This short shaft takes a belt pulley's torque to the wave generator of a robot's wrist reducer. Positions run outward from the wrist centre, in mm.
- Wave generator: 16 to 28, bore 14, key 5 x 5 x 10 centred at 23.
- A loose spacer, bore 15.1, fills 28 to 42.
- Two ball bearings, bore 15: 42 to 49 and 58 to 65.
- A shim fills 65 to 66.5; the pulley 66.5 to 80.5, bore 14, with the same key centred at 72.5.
- Wave generator and pulley are each drawn tight from their own end by an M5 x 12 screw with a washer.
- Up to 4 N m, 3,400 rpm, partly in grease.

Strength does not size this shaft: 4 N m on a diameter of 14 gives about 4,000 / 539 = 7 MPa before the keyways. The bores of its neighbours do. I turn it from quenched and tempered 42CrMo4 bar and mill two closed keyways, 3 mm deep.

A collar 18 across, from 49 to 58, is the only shoulder that the bearings need. Each bearing is pushed on from its own end until it meets the collar. Everything else stacks up against the bearings' inner rings, so that one screw at each end clamps its whole side. For this the outer journal ends at 64.7. If it ran to 65, it would be flush with a bearing of full width, but rings are sold up to 0.12 narrower, and the shim, bore 14.1, would then land on the journal's end and leave the ring unclamped by that much. At 64.7 the shim clears the journal by 0.18 even with the narrowest ring.

For the screws to clamp, the shaft itself must also stop short. It runs from 16.5 to 80, half a millimetre inside the wave generator and the pulley. Journals are 15.01, a light press. The ends are 13.98, so pulley and generator slide on by hand. Both ends have M5 threads 12 deep.

CAD program (FreeCAD, mm):

```python
"""J5 shaft."""

import math
import FreeCAD as App
import Part
from FreeCAD import Vector

PITCH = {5: 0.8}  # ISO 261
TIGHT = 0.01  # a k5 journal in a bearing
NIP = 0.3  # the outer journal ends this far inside its bearing, so that the screw clamps the narrowest ring sold (0.12 under)

START = 16.5
END = 80
EDGE = 0.3
SEAT = 13.98 / 2
JOURNAL = (15 + TIGHT) / 2
COLLAR = 18 / 2
PULLEY_SEAT = 65
END_THREAD = 5
PULLEY_KEY = 72.5
J5_WAVE_KEY = 23


def spun(corners):
    """A solid of revolution about the z axis, from corners (radius, height)."""
    points = [Vector(radius, 0, height) for radius, height in corners]
    face = Part.Face(Part.makePolygon(points + points[:1]))
    return face.revolve(Vector(0, 0, 0), Vector(0, 0, 1), 360)


def make_key(shaft, width, length, sunk):
    """A DIN 6885 A parallel key on the +x side of a shaft."""
    floor = shaft / 2 - sunk
    r = width / 2
    h = (length - width) / 2
    a, b = Vector(floor, r, -h), Vector(floor, r, h)
    c, d = Vector(floor, -r, h), Vector(floor, -r, -h)
    outline = Part.Wire([
        Part.makeLine(a, b),
        Part.Arc(b, Vector(floor, 0, h + r), c).toShape(),
        Part.makeLine(c, d),
        Part.Arc(d, Vector(floor, 0, -h - r), a).toShape(),
    ])
    return Part.Face(outline).extrude(Vector(width, 0, 0))


def tapped_hole(d, depth):
    """A hole down from z = 0. A thread is plain, with its tap drill running on."""
    radius = d / 2
    core = radius - PITCH[d] / 2
    drill_depth = depth + 3 * PITCH[d]
    return spun([
        (0, -drill_depth - core * math.tan(math.radians(20))),
        (core, -drill_depth),
        (core, -depth),
        (radius, -depth),
        (radius, 0),
        (0, 0),
    ])


shaft = spun([
    (0, START),
    (SEAT - EDGE, START),
    (SEAT, START + EDGE),
    (SEAT, 28.5),
    (JOURNAL, 28.5),
    (JOURNAL, 49),
    (COLLAR - EDGE, 49),
    (COLLAR, 49 + EDGE),
    (COLLAR, 58 - EDGE),
    (COLLAR - EDGE, 58),
    (JOURNAL, 58),
    (JOURNAL, PULLEY_SEAT - NIP),
    (SEAT, PULLEY_SEAT - NIP),
    (SEAT, END - EDGE),
    (SEAT - EDGE, END),
    (0, END),
])

key = make_key(14, 5, 10, 3)
for z in (J5_WAVE_KEY, PULLEY_KEY):
    shaft = shaft.cut(key.translated(Vector(0, 0, z)))

hole = tapped_hole(END_THREAD, 12)
shaft = shaft.cut(hole.rotated(Vector(0, 0, 0), Vector(1, 0, 0), 180).translated(Vector(0, 0, START)))
shaft = shaft.cut(hole.translated(Vector(0, 0, END)))

result = shaft
Part.show(result)
```
